Design the screw that tensions a saw band. It pulls a sliding wheel carrier toward the operator with up to 10 kN. Distances run inward from the face on which the handwheel's hub rests.

- Handwheel: hub 27 mm long, bore 15, parallel key 5 x 5 x 16. It takes about 17 N m at full load.
- Fixed nut: M20 x 2.5 left-hand, 43 mm long. It starts at 22 with the band tight and at 0 with the screw fully slackened.
- Spring collar: its 17 mm sleeve bore ends in a step at 150.1, where an M16 x 1.5 thread 14 mm long begins. The collar is tightened against the screw at that step.

The screw can only be put in from the handwheel's side, through the nut. It is oiled by hand. Yearly need: 400.

The inner end must pass through the nut, and that sets the diameters. An M20 x 2.5 nut is open to about 17.3 mm, so the shank is 16.9. It also slides into the collar's 17 mm sleeve. The shank ends in a shoulder at 150.1, against which the collar locks.

The M20 thread runs from the hub's face to 66. That covers the nut at both ends of its travel, from 0 to 65.

Behind the M16 thread lies a 2.5 mm relief of 13.7 mm diameter, so that the thread runs out cleanly. It is the weakest section in tension: 10 000 / 147 = 68 N/mm², which C45 carries without hardening. The 15 mm journal sees 17 N m, about 26 N/mm² in torsion before the keyseat is counted. The keyseat is 3 mm deep and closed at both ends, so it holds the key while the wheel is pushed on.

The part is long and thin, so the shank is turned against the tailstock.

The model, in FreeCAD:

```python
"""Tension screw. The handwheel's hub rests on the face at z = 0; z points outward, so distances inward are negative."""

import FreeCAD as App
import Part
from FreeCAD import Vector

HUB_L = 27
TENSION_SHANK = 17


def turned(profile):
    """Corners (r, z) revolved about the z axis."""
    points = [Vector(r, 0, z) for r, z in profile]
    face = Part.Face(Part.makePolygon(points + points[:1]))
    return face.revolve(Vector(0, 0, 0), Vector(0, 0, 1), 360)


def stepped(start, steps, lead=0.5):
    """A shaft along z from start; each step is (diameter, where it ends); both ends have a lead-in."""
    profile, z = [(0, start), (steps[0][0] / 2 - lead, start)], start + lead
    for d, end in steps:
        profile, z = profile + [(d / 2, z), (d / 2, end)], end
    return turned(profile[:-1] + [(d / 2, z - lead), (d / 2 - lead, z), (0, z)])


def keyseat(d, width, depth, length, middle):
    """DIN 6885 seat on the +x side of a shaft along z."""
    x, r = d / 2 - depth, width / 2
    low, high = middle - (length - width) / 2, middle + (length - width) / 2
    outline = Part.Wire([
        Part.makeLine(Vector(x, r, low), Vector(x, r, high)),
        Part.Arc(Vector(x, r, high), Vector(x, 0, high + r), Vector(x, -r, high)).toShape(),
        Part.makeLine(Vector(x, -r, high), Vector(x, -r, low)),
        Part.Arc(Vector(x, -r, low), Vector(x, 0, low - r), Vector(x, r, low)).toShape(),
    ])
    return Part.Face(outline).extrude(Vector(d - x, 0, 0))


screw = stepped(-166, [(16, -152.6), (13.7, -150.1), (TENSION_SHANK - 0.1, -70), (16.4, -66), (20, 0), (15, HUB_L)])
screw = screw.cut(keyseat(15, 5, 3, 16, 14))

result = screw
Part.show(result)
```
